A customer's plain 5 mm h6 motor shaft has to drive the floating coupling of a small reducer, and this hub joins the two. Take the face on which the coupling ring lies as datum. Ahead of it, toward the motor, sit the ring, a cam with an 11.2 mm bore and a washer with an 11.1 mm bore, 8.1 mm in all. They need 0.15 mm of end play under a standard 1 mm circlip for an 11 mm shaft. The ring is 19 mm outside. Its two opposite lugs point back into the hub, 2.99 mm wide, 1.0 mm high, between radii of 7 and 9.5 mm. There is room for 15.5 mm ahead of the datum and 8 mm behind it. The shaft must be clamped from outside once everything is stacked. Torque peaks at 0.24 N m, at 3,500 rpm. Quantity: 1,500 yearly.

The stack slides on from the motor side, so the hub is a plain 11 mm barrel with a flange at the back, turned in C45 with a reamed 5 mm bore.

The flange is 19 mm across, to match the ring, and 1.8 mm thick. Two notches, 3 mm wide, are cut right through it. Their inner corners are rounded by 1.1 mm for the cutter, and the rounding ends at a radius of 6.7 mm, before the lugs begin.

The circlip's groove, 10.5 mm in diameter and 1.1 mm wide, leaves the stack its 0.15 mm. Two M3 set screws sit in front of it, 11.2 mm from the datum, where a key can reach them. The barrel's 3 mm wall just holds a 3 mm screw. They stand a quarter turn apart, so both press the shaft against the bore. At peak they hold 240 / 2.5 = 96 N at the shaft's surface.

CAD program (OpenSCAD, mm):

```openscad
// Input hub L. Sits on the motor's shaft and turns the cam through the slider.

$fn = 96;
eps = 0.01;

WASHER_T = 1;
SET_SCREW_ANGLES = [90, 0];
END_PLAY = 0.15;  // of the coupling's stack under the circlip
LEAD_IN = 0.3;  // on spigots and on the hub's nose
BREAK = 0.1;  // a broken edge

// wave generator
cam_front = 1.2;
cam_proud = 0.1;  // before the bearing's face
shoulder_t = 1.6;
wave_w = 4;
input_bore = 5;  // H7, for an h6 motor shaft
bore_chamfer = 0.3;
hub_d = 11;
hub_end = 8.3;
hub_back = 7.7;
set_screw_d = 3;
set_screw_at = 5.3;

// Oldham coupling
slider_d = 19;
slider_t = 1.4;
slot_w = 3;
notch_r = 1.1;

// circlip for an 11 mm shaft (DIN 471)
groove_d = 10.5;
groove_w = 1.1;
clip_t = 1;

cam_seat = cam_proud + wave_w;
cam_length = cam_seat + shoulder_t;
hub_length = hub_end + hub_back;
slider_at = cam_front - cam_length - slider_t;
hub_flange_t = hub_back + slider_at;
clip_at = cam_front + WASHER_T + END_PLAY;
groove_top = hub_back + clip_at + clip_t;
notch_floor = hub_d / 2 + BREAK;

// z = 0 on the back of its flange.
module hub_section() {
    polygon([
        [input_bore / 2, hub_length - bore_chamfer],
        [input_bore / 2 + bore_chamfer, hub_length],
        [hub_d / 2 - LEAD_IN, hub_length],
        [hub_d / 2, hub_length - LEAD_IN],
        [hub_d / 2, groove_top],
        [groove_d / 2, groove_top],
        [groove_d / 2, groove_top - groove_w],
        [hub_d / 2, groove_top - groove_w],
        [hub_d / 2, hub_flange_t],
        [slider_d / 2 - BREAK, hub_flange_t],
        [slider_d / 2, hub_flange_t - BREAK],
        [slider_d / 2, BREAK],
        [slider_d / 2 - BREAK, 0],
        [input_bore / 2 + BREAK, 0],
        [input_bore / 2, BREAK],
    ]);
}

module notch() {
    translate([notch_floor, -slot_w / 2, -eps])
        linear_extrude(hub_flange_t + 2 * eps)
            offset(r = notch_r) offset(delta = -notch_r)
                square([slider_d / 2, slot_w]);
}

module set_screw_holes(z) {
    for (angle = SET_SCREW_ANGLES)
        translate([0, 0, z])
            rotate([0, 90, angle])
                cylinder(d = set_screw_d, h = hub_d);
}

difference() {
    rotate_extrude() hub_section();
    // notches for the slider's lugs
    for (angle = [90, 270])
        rotate([0, 0, angle]) notch();
    set_screw_holes(hub_back + set_screw_at);
}
```
